Six keys on the front of a hand-held pipette set its volume and mode, and one part is to provide them all and close bare contact pads on the circuit board below. In mm from the board's face and the centre of the group, the pads lie in three columns and two rows, pitched 10.3 by 5.5; the shell above has holes of 6.9×3.6 over them, its inner face is at 4.1 and its outer face at 5.1, and ribs up to 1.2 wide come down to 0.9 at x ±5.15 and ±15.45. There is room for 33×12 on the board. Each key should move about 0.7 at 1 to 3 N and return by itself, with 70% ethanol wiped over it; plan for 5,000 a year.

One silicone moulding gives six keys, their springs and a cover over the pads, and it stands wiping with ethanol. I press it from a weighed charge.

The base is 1 mm thick and the shell's ribs stop at 0.9 mm, so they squeeze it by 0.1 mm and hold it without fasteners. At 32.4 mm long it reaches under the outermost ribs.

Each key stands on a web about 0.5 mm thick that slopes 36° from the direction of travel. The web buckles under the finger and lifts the key again. Its force depends on the silicone's hardness and is to be tested.

Under each key a stud ends 0.7 mm above the board, which sets the travel. Its face is printed with conductive carbon and bridges the pads.

A full press displaces about 16 of the 38 mm³ of air under its key. Shut in there, the air would add up to 1.7 N to the web's force; if it leaked out instead, suction could hold the key down. Grooves in the underside, 1 mm wide and 0.3 mm deep, therefore join the six hollows, so that they share the air and it adds only about 0.2 N. They are deep enough to stay open where the ribs squeeze the mat by 0.1 mm, and they don't run out to its edge, so that the pads stay covered.

The keys are 6.5 × 3.2 mm, 0.2 mm clear of their holes on each side. They rise to 6.4 mm, so they still stand 0.6 mm above the shell's face when pressed.

The model, in FreeCAD:

```python
"""Key mat. Six keys on sloping webs; the stud under each is printed with conductive carbon"""

import FreeCAD as App
import Part
from FreeCAD import Vector
import math

DRAFT = 1
KEY = (6.5, 3.2)
KEY_PITCH = (10.3, 5.5)
KEY_TOP = 14
KEY_TRAVEL = 0.7
MAT_T = 1
GROOVE_W = 1
GROOVE_H = 0.3
BOARD_Z = 6.8
BOARD_T = 0.8
BOARD_TOP = BOARD_Z + BOARD_T


def outline(x0, x1, y0, y1, z, r):
    """A rectangle with rounded corners at height z."""
    corners = [
        (x1 - r, y0 + r, 270),
        (x1 - r, y1 - r, 0),
        (x0 + r, y1 - r, 90),
        (x0 + r, y0 + r, 180),
    ]
    arcs = [Part.makeCircle(r, Vector(x, y, z), Vector(0, 0, 1), a, a + 90) for x, y, a in corners]
    edges = []
    for arc, following in zip(arcs, arcs[1:] + arcs[:1]):
        start = arc.valueAt(arc.LastParameter)
        end = following.valueAt(following.FirstParameter)
        edges += [arc, Part.makeLine(start, end)]
    return Part.Wire(edges)


def block(x0, x1, y0, y1, z0, z1, draft, r):
    """A rounded outline at height z0, drawn to z1 and narrowing by its draft on the way."""
    start = outline(x0, x1, y0, y1, z0, r)
    if draft == 0:
        return Part.Face(start).extrude(Vector(0, 0, z1 - z0))
    d = abs(z1 - z0) * math.tan(math.radians(draft))
    end = outline(x0 + d, x1 - d, y0 + d, y1 - d, z1, r - d)
    return Part.makeLoft([start, end], True, True)


def pad(at, size, z0, z1, more=0, draft=DRAFT, r=0.7):
    """A block about a centre, larger by more on each side."""
    dx, dy = size[0] / 2 + more, size[1] / 2 + more
    return block(at[0] - dx, at[0] + dx, at[1] - dy, at[1] + dy, z0, z1, draft, r)


def key_hollow(at):
    return pad(at, KEY, 0, 0.7, 0.5, 0, 1.2).fuse(pad(at, KEY, 0.7, 1.7, 0.5, 36, 1.2))


top = KEY_TOP - BOARD_TOP
part = pad((0, 0), (32.4, 11.8), 0, MAT_T, draft=0, r=0.8)
for i in (-1, 0, 1):
    for j in (-0.5, 0.5):
        at = (i * KEY_PITCH[0], j * KEY_PITCH[1])
        web = pad(at, KEY, MAT_T, 2.3, 0.95, 36, 1.5)
        key = pad(at, KEY, 2, top, r=0.7)
        key = key.makeFillet(0.3, [e for e in key.Edges if e.CenterOfMass.z > top - 0.01])
        part = part.fuse(web).fuse(key)
        part = part.cut(key_hollow(at))
        part = part.fuse(pad(at, (4, 1.8), 1.8, KEY_TRAVEL, draft=5, r=0.6))

# Grooves in the underside join the six hollows, which share their air; none reaches the mat's edge
for j in (-0.5, 0.5):
    part = part.cut(pad((0, j * KEY_PITCH[1]), (2 * KEY_PITCH[0], GROOVE_W), 0, GROOVE_H, draft=0, r=0.3))
part = part.cut(pad((0, 0), (GROOVE_W, KEY_PITCH[1]), 0, GROOVE_H, draft=0, r=0.3))

result = part.removeSplitter()
Part.show(result)
```
